- Job: seats a battery on a flat hatch and stops it from sliding lengthwise.
- Battery: 144 mm long, 124 mm wide, 3 kg, with nearly sharp bottom edges.
- A separate strap holds the battery down and sideways. Its two feet, 40 mm wide, stand on the tray and reach out to 82 mm from the middle, across the battery's width.
- Two M4 screws come up through hatch, tray and feet, 75 mm either side of the middle.
- Everything passes an opening 156 mm long and 170 mm wide.
- Load: 150 N lengthwise in a knock.
- Dry, closed bay.
- Volume: 50 a year.

Only the lengthwise direction is left to this part, so it is a flat plate with a lip at each end. It is cut from 2 mm 5052-H32 and bent twice.

The lips' inside faces are 148 mm apart. With the battery in the middle, the 2 mm of play at each end keeps its sharp edge just out of the 2 mm bend radius, so that it sits flat. A knock can slide it those 2 mm, though, and push the edge up the bend, by up to 2 mm. Before the tray is used, a rubber strip 1.5 mm thick must be glued inside each lip, from 3 mm above the seat to the top. It leaves 0.5 mm of play, in which the edge climbs less than 0.1 mm. Outside, the tray is 152 mm long and clears the opening by 2 mm at each end.

Each lip rises 14 mm above the seat and runs the battery's full 124 mm width. If 150 N pushed at its very top, it would bend at about 25 MPa.

Across the width the plate runs out to 82 mm from the middle and gives the strap's feet full support. There it is 136 mm long, with rounded corners. Two 4.5 mm holes pass the screws. Tumbling takes off the burrs.

The model, in CadQuery:

```python
"""Battery tray. x runs along the battery, from its middle; the seat lies at z = 135, and the underside at z = 133."""

import cadquery as cq

CLEARANCE = {3: 3.4, 4: 4.5, 5: 5.5, 6: 6.6}
FLOOR = 135
DECK = 317
HALF_W = 180
FOAM_GAP = 2
TRAY_T = 2
BATTERY = (144, 124, 90)
BATTERY_LIP = 14
STRAP_FOOT = 82
STRAP_SCREW_Y = 75
SIGNS = (-1, 1)

HATCH_TOP, LIP_X = FLOOR - FOAM_GAP, BATTERY[0] / 2 + 2 * TRAY_T


def make_battery_tray():
    height = FLOOR + BATTERY_LIP - HATCH_TOP
    tray = (
        cq.Workplane("XY", origin=(0, 0, HATCH_TOP))
        .box(2 * LIP_X, 2 * STRAP_FOOT, height, centered=(True, True, False))
        .edges("|Y")
        .edges("<Z")
        .fillet(2 * TRAY_T)
    )
    inside = (
        cq.Workplane("XY", origin=(0, 0, HATCH_TOP + TRAY_T))
        .box(2 * (LIP_X - TRAY_T), 2 * STRAP_FOOT, height, centered=(True, True, False))
        .edges("|Y")
        .edges("<Z")
        .fillet(TRAY_T)
    )

    outline = (
        cq.Workplane("XY")
        .rect(BATTERY[0] - 8, 2 * STRAP_FOOT)
        .extrude(DECK)
        .edges("|Z")
        .fillet(6)
    )
    lips = cq.Workplane("XY").rect(2 * HALF_W, BATTERY[1]).extrude(DECK)  # the lips that hold the battery fore and aft

    strap_holes = (
        cq.Workplane("XY", origin=(0, 0, HATCH_TOP))
        .pushPoints([(0, s * STRAP_SCREW_Y) for s in SIGNS])
        .circle(CLEARANCE[4] / 2)
        .extrude(TRAY_T)
    )
    return tray.cut(inside).intersect(outline.union(lips)).cut(strap_holes)


result = make_battery_tray()
```
